An optical encoder has to stand off the side of an ankle joint, because a bearing and an axle head are in its way. Design the piece between them.

Heights are from the joint's flat side face, positions from the axle's centre.
- The bearing's flange is 22 mm across and 1.5 mm high. The axle's head, 11 mm across, reaches 3.0 mm.
- The axle's 4 mm stub ends at 10.5 mm. The disc's hub sits on it, from 1.8 to 6.3 mm above the encoder's base.
- The encoder's base is 26 mm across, with two ears of 3.4 mm radius at (±8, 14.5). M2.5 screws pass through them into the joint.
- It carries a 4 g encoder and no joint load.
- Sweat and knocks are normal. Yearly need: 20.

The height has a narrow window. Below 3.0 mm the encoder's base would touch the axle's head; above 4.2 mm the disc's hub would run off the stub. The mount is 3.5 mm thick, which leaves 0.5 mm over the head.

Its outline follows the encoder's base and ears, so nothing stands out to catch. A 23 mm hole clears the bearing's flange by 0.5 mm all round and leaves a 1.5 mm rim, enough for a 4 g load. The two screw holes are 2.9 mm, and the same screws clamp encoder and mount.

It is printed flat in PA12 powder. Nylon stands sweat and knocks, and twenty pieces a year don't justify a mould.

The model, in CadQuery:

```python
"""Encoder mount."""

import math
import cadquery as cq

CHEEK_R = 13
BEARING_FLANGE_D = 22
ENCODER_SCREWS = [(-8, 14.5), (8, 14.5)]
MOUNT_T = 3.5
ENCODER_EAR_R = 3.4
M25_HOLE = 2.9


def polar(r, degrees, centre=(0, 0)):
    return (centre[0] + r * math.cos(math.radians(degrees)), centre[1] + r * math.sin(math.radians(degrees)))


def tangent_heading(a, b):
    """Heading of the line that leaves circle a and meets circle b. A circle is (x, y, r)."""
    return math.degrees(math.atan2(b[1] - a[1], b[0] - a[0]) + math.asin((a[2] - b[2]) / math.dist(a[:2], b[:2])))


def encoder_outline():
    left, right = ENCODER_SCREWS
    side = tangent_heading((0, 0, CHEEK_R), (*right, ENCODER_EAR_R)) - 90
    return (
        cq.Workplane("XY")
        .moveTo(*polar(CHEEK_R, side))
        .lineTo(*polar(ENCODER_EAR_R, side, right))
        .threePointArc(polar(ENCODER_EAR_R, (side + 90) / 2, right), polar(ENCODER_EAR_R, 90, right))
        .lineTo(*polar(ENCODER_EAR_R, 90, left))
        .threePointArc(polar(ENCODER_EAR_R, 180 - (side + 90) / 2, left), polar(ENCODER_EAR_R, 180 - side, left))
        .lineTo(*polar(CHEEK_R, 180 - side))
        .threePointArc((0, -CHEEK_R), polar(CHEEK_R, side))
        .close()
        .pushPoints(ENCODER_SCREWS)
        .circle(M25_HOLE / 2)
    )


result = (
    encoder_outline()
    .pushPoints([(0, 0)])
    .circle(BEARING_FLANGE_D / 2 + 0.5)
    .extrude(MOUNT_T)
)
```
